- Holds a flat gearmotor down in a half-round saddle, inside a sealed robot that is thrown.
- Datum: the motor's axis, and the shoulder behind its pilot.
- Motor: pilot 47 mm across, 11 mm long from shoulder to end face. Its body hangs free for 23 mm behind the shoulder, which puts the centre of mass about 6 mm behind the shoulder. The face has M3 threads on a 40 mm circle; two lie 17.3 mm above the axis, 10 mm to each side.
- Saddle: 7 mm wide from the shoulder, its top 0.5 mm below the axis, with M3 threads 28 mm to each side, 3.5 mm from the shoulder.
- A pinion, 20 mm across, begins 0.9 mm beyond the motor's face.
- Free space above the axis: 34 mm radius, with two exceptions. Up to 9 mm above the axis, walls stand 32.1 mm to one side of it and 31.9 mm to the other. From 11.9 mm beyond the shoulder, the wheel's clutch and gear fill one side, up to 11.6 mm above the axis.
- Loads: 3.5 N m about the axis when the drive slips; 680 N upward when the robot, 5 kg without its scanner, lands upside down on four wheels; some end thrust.
- Screwed to the motor on the bench, as no driver reaches the motor's face inside the robot. Both then go in from above and slide 7 mm outward, into mesh. 600 a year.

Two jobs meet here: press the motor into its seat, and stop it turning or sliding. Friction alone would be a poor guard against 3.5 N m after many landings, so one milled 6061-T6 piece does both.

The strap is a half ring, 3 mm thick and 10.4 mm wide, with feet 10 mm high over the saddle. The feet stop 0.5 mm short of the saddle, so the screws always pull on the motor and never bottom first. The 680 N acts 6 mm behind the shoulder and tips the motor over the saddle's outer edge, 7 mm beyond the shoulder: a lever of 13 mm, against 3.5 mm for the screws. Together they take 680 x 13 / 3.5 = 2,530 N, so each M3 screw takes about 1,260 N, or 250 MPa. A4-80 stainless screws, which yield at 600 MPa, hold that.

A lip 2.5 mm thick reaches over the motor's face and is screwed to its two upper threads. At 20 mm radius, 3.5 N m puts 88 N on each. The lip starts 13.5 mm above the axis, clear of the 10 mm radius of the pinion. The strap begins 0.3 mm off the shoulder, so the motor rests on the saddle's side and not on the clamp.

The model, in FreeCAD:

```python
"""Motor clamp. The strap draws the motor into its saddle; the lip is screwed to the motor's face, and takes its torque and end thrust.
The origin lies on the motor's axis, at the shoulder; y points up, and z toward the motor's face."""

from math import cos, radians, sin
import FreeCAD as App
import Part
from FreeCAD import Vector

motor_x = 48.5
motor_pilot_d = 47
motor_pcd = 40
saddle_x = 37.5
saddle_w = 7
saddle_l = 63
clamp_t = 3
clamp_foot = 10
clamp_screw_y = 28
clamp_play, lip_t, lip_edge = 0.3, 2.5, 13.5
clearance = {2: 2.2, 2.5: 2.9, 3: 3.4, 4: 4.5}
sides = (-1, 1)


def polar(r, angle):
    return r * cos(radians(angle)), r * sin(radians(angle))


def circle_of(r, count, start=0):
    return [polar(r, start + 360 * k / count) for k in range(count)]


motor_holes = circle_of(motor_pcd / 2, 6, 30)
lip_screws = [(y, x) for x, y in motor_holes if x > lip_edge]


def hole(d, depth, origin, normal):
    return Part.makeCylinder(d / 2, depth, origin, -normal)


def half_disc(r, start, end):
    return Part.makeCylinder(r, end - start, Vector(0, 0, start), Vector(0, 0, 1), 180)


pilot_l = motor_x - saddle_x

strap_r, strap_end = motor_pilot_d / 2 + clamp_t, pilot_l - clamp_play
lip_end = pilot_l + lip_t

strap = half_disc(strap_r, clamp_play, strap_end)
foot = Part.makeBox(saddle_l, clamp_foot, strap_end - clamp_play, Vector(-saddle_l / 2, 0, clamp_play))
lip = half_disc(strap_r, strap_end, lip_end).common(
    Part.makeBox(2 * saddle_l, strap_r, lip_end, Vector(-saddle_l, lip_edge, strap_end - 1))
)
clamp = strap.fuse(foot).fuse(lip).removeSplitter()

clamp = clamp.cut(Part.makeCylinder(motor_pilot_d / 2, pilot_l))
for x, y in lip_screws:
    clamp = clamp.cut(hole(clearance[3], lip_t, Vector(x, y, lip_end), Vector(0, 0, 1)))
for s in sides:
    clamp = clamp.cut(hole(clearance[3], clamp_foot, Vector(s * clamp_screw_y, clamp_foot, saddle_w / 2), Vector(0, 1, 0)))

result = clamp.removeSplitter()
Part.show(result)
```
